A rider shuts this hand lever to clamp a bicycle wheel: up to 200 N of push must produce 4,000 N in a 5 mm rod, and the lever must then stay shut by itself. It turns on a steel barrel 7.9 mm across and 11 mm long; the rod runs out from the barrel's middle toward the wheel. Taking the barrel's axis as datum, the lever presses on a plastic seat, 11.6 mm long across the barrel, with a dish of 8 mm radius and 2.2 mm depth, whose bottom is 9.6 mm away at the tightest point. The seat can follow sideways by 1.6 mm each way. The frame's face is 16.5 mm from the datum, and fingers must get behind the shut lever. Half a turn should open it and release at least 1 mm. It is used outdoors, and 200,000 are needed a year.

The seat fixes the cam: 8 mm radius, with its centre 1.6 mm off the pivot, which alone would release about 3.2 mm over half a turn. But the open blade's back, up to 5.9 mm from the pivot there, rests on the rim of the 2.2 mm deep dish and keeps its bottom 8.1 mm away. Shut, that is 9.6 mm, so about 1.5 mm is released, still more than the 1 mm asked. Shut, it stands 8 degrees past its high point, so the rod's pull holds it there. I forge it in 6061-T6, 11 mm wide, parted in the middle with 3 degrees of draft, and then machine the cam, the pivot and the 5.3 mm slot for the rod. The slot's floor lies 2.52 mm from the pivot's centre and meets the rod at both ends of a 180 degree swing, so no separate stop is needed. The blade reaches 58 mm. Its front bows away from the frame in the middle for the fingers, and its tip stays clear of the frame. The back rises between two bevels to deepen the blade just beyond the cam, where 200 N at 50 mm gives about 94 MPa by my estimate.

CAD program (FreeCAD, mm):

```python
"""Lever."""

import FreeCAD as App
import Part
from FreeCAD import Vector
from math import atan2, cos, degrees, hypot, acos, radians, sin, sqrt, tan

PIVOT_D = 8
PIVOT_SINK = 9
LEVER_W = 11
CAM_R = 8
CAM_THROW = 1.6
PAST_CENTRE = 8
LEVER_SLOT, SLOT_FLOOR, LEVER_DRAFT, LEVER_THROAT, LEVER_TIP, LEVER_EDGE = 5.3, 2.52, 3, 6, 0.9, 0.5
BLADE_STRAIGHT, BLADE_TIP = 20, (58.3, -12.6)  # the blade's edges run straight from the cam, then curve to the tip
BLADE_FRONT = [(57, -14.8), (34.8, -4), (4.8, -2)]
BACK_NECK, BACK_BLEND, BACK_RISE = 3, 10, 12  # beyond the seat, the back rises between its edges to carry the hand's push
BEVEL_W, BEVEL_IN = 4, 0.4  # 45 degree bevels from the edges up to the back
CAM_CENTRE = (-CAM_THROW * sin(radians(PAST_CENTRE)), -CAM_THROW * cos(radians(PAST_CENTRE)))


def polar(radius, angle, centre=(0, 0)):
    return centre[0] + radius * cos(radians(angle)), centre[1] + radius * sin(radians(angle))


def bearing(start, end):
    return degrees(atan2(end[1] - start[1], end[0] - start[0]))


def line(start, end):
    return Part.LineSegment(Vector(*start), Vector(*end)).toShape()


def tangent_arc(start, heading, end):
    """Arc that leaves its start at the given heading."""
    turn = (bearing(start, end) - heading + 180) % 360 - 180
    chord = hypot(end[0] - start[0], end[1] - start[1])
    middle = polar(chord / 2 / cos(radians(turn / 2)), heading + turn / 2, start)
    return Part.Arc(Vector(*start), Vector(*middle), Vector(*end)).toShape()


CAM_TOP = polar(CAM_R, 90 - PAST_CENTRE, CAM_CENTRE)
TIP_FACING = bearing(BLADE_FRONT[0], BLADE_TIP) - 90  # the way the blade's blunt end looks


def tip_centre(arc_centre, distance):
    """Centre of a round that touches the blade's end, at a distance from the centre of the arc it runs into."""
    start = polar(-LEVER_TIP, TIP_FACING, BLADE_TIP)
    ux, uy = polar(1, TIP_FACING - 90)
    dx, dy = start[0] - arc_centre[0], start[1] - arc_centre[1]
    along = dx * ux + dy * uy
    return polar(-along - sqrt(along**2 - dx**2 - dy**2 + distance**2), TIP_FACING - 90, start)


def lever_outline(inset, height):
    """As it lies when shut, with the rod along y; the blade runs back to the cam's centre."""
    blend = polar(BACK_BLEND, 90 - PAST_CENTRE, polar(BACK_NECK, -PAST_CENTRE, CAM_TOP))
    rise = BACK_RISE - PAST_CENTRE
    back = tangent_arc(polar(BACK_BLEND, rise - 90, blend), rise, BLADE_TIP).Curve
    front = Part.Arc(*[Vector(*p) for p in BLADE_FRONT]).toShape().Curve
    back_centre = (back.Center.x, back.Center.y)
    front_centre = (front.Center.x, front.Center.y)

    back_tip = tip_centre(back_centre, back.Radius - LEVER_TIP)
    front_tip = tip_centre(front_centre, front.Radius + LEVER_TIP)

    # the throat's round touches the cam and the blade's front
    reach = CAM_R + LEVER_THROAT
    span = hypot(front_centre[0] - CAM_CENTRE[0], front_centre[1] - CAM_CENTRE[1])
    turn = degrees(acos((reach**2 + span**2 - (front.Radius - LEVER_THROAT) ** 2) / (2 * reach * span)))
    throat_angle = bearing(CAM_CENTRE, front_centre) + turn
    throat = polar(reach, throat_angle, CAM_CENTRE)

    tip_r = LEVER_TIP - inset
    back_angle = bearing(back_centre, back_tip)
    front_angle = bearing(front_tip, front_centre)
    front_end = bearing(front_centre, throat)
    p = [
        polar(CAM_R - inset, 90 - PAST_CENTRE, CAM_CENTRE),
        polar(BACK_BLEND + inset, -90 - PAST_CENTRE, blend),
        polar(BACK_BLEND + inset, rise - 90, blend),
        polar(tip_r, back_angle, back_tip),
        polar(tip_r, TIP_FACING, back_tip),
        polar(tip_r, TIP_FACING, front_tip),
        polar(tip_r, front_angle, front_tip),
        polar(LEVER_THROAT + inset, front_end, throat),
        polar(CAM_R - inset, throat_angle, CAM_CENTRE),
    ]
    outline = Part.Wire([
        line(p[0], p[1]),
        tangent_arc(p[1], -PAST_CENTRE, p[2]),
        tangent_arc(p[2], rise, p[3]),
        tangent_arc(p[3], back_angle - 90, p[4]),
        line(p[4], p[5]),
        tangent_arc(p[5], TIP_FACING - 90, p[6]),
        tangent_arc(p[6], front_angle - 90, p[7]),
        tangent_arc(p[7], front_end + 90, p[8]),
        line(p[8], CAM_CENTRE),
        line(CAM_CENTRE, p[0]),
    ])
    return outline.translated(Vector(0, 0, height))


def drafted():
    """A forging of the lever's width, parted in its middle."""
    height = LEVER_W / 2
    half = Part.makeLoft(
        [lever_outline(0, 0), lever_outline(height * tan(radians(LEVER_DRAFT)), height)], True, True
    )
    cam_centre = Vector(*CAM_CENTRE, height)
    top_edges = [e for e in half.Edges if e.CenterOfMass.z > height - 0.001]
    half = half.makeFillet(
        LEVER_EDGE,
        # not the two that end inside the cam
        [e for e in top_edges if (e.CenterOfMass - cam_centre).Length > CAM_R / 2],
    )
    return half.fuse(half.mirror(Vector(0, 0, 0), Vector(0, 0, 1))).removeSplitter()


def lever_forging():
    straight_end = polar(BLADE_STRAIGHT, -PAST_CENTRE, CAM_TOP)
    edge = Part.Wire([
        line(CAM_TOP, straight_end),
        tangent_arc(straight_end, -PAST_CENTRE, BLADE_TIP),
    ])
    r = BEVEL_W / sqrt(2)
    bevels = []
    for z in (-LEVER_W / 2, LEVER_W / 2):
        square = Part.makePolygon([
            Vector(*polar(out - BEVEL_IN, 90 - PAST_CENTRE, CAM_TOP), z + side)
            for out, side in [(0, 0), (r, r), (2 * r, 0), (r, -r), (0, 0)]
        ])
        bevels.append(edge.makePipeShell([square], True, False))
    return drafted().cut(bevels)


# the cam is cut square
cam = Part.makeCylinder(CAM_R, LEVER_W, Vector(*CAM_CENTRE, -LEVER_W / 2))

# the slot's floor meets the rod at each end of the swing
slot = Part.makeBox(
    2 * CAM_R, 3 * CAM_R, LEVER_SLOT, Vector(SLOT_FLOOR - 2 * CAM_R, -1.5 * CAM_R, -LEVER_SLOT / 2)
)

lever = lever_forging().fuse(cam).removeSplitter()
lever = lever.cut(Part.makeCylinder(PIVOT_D / 2, LEVER_W + 2, Vector(0, 0, -LEVER_W / 2 - 1)))
for side in (1, -1):
    sink = Part.makeCone(
        PIVOT_SINK / 2, 0, PIVOT_SINK / 2, Vector(0, 0, side * LEVER_W / 2), Vector(0, 0, -side)
    )
    lever = lever.cut(sink)
lever = lever.cut(slot).removeSplitter()

result = lever
Part.show(result)
```
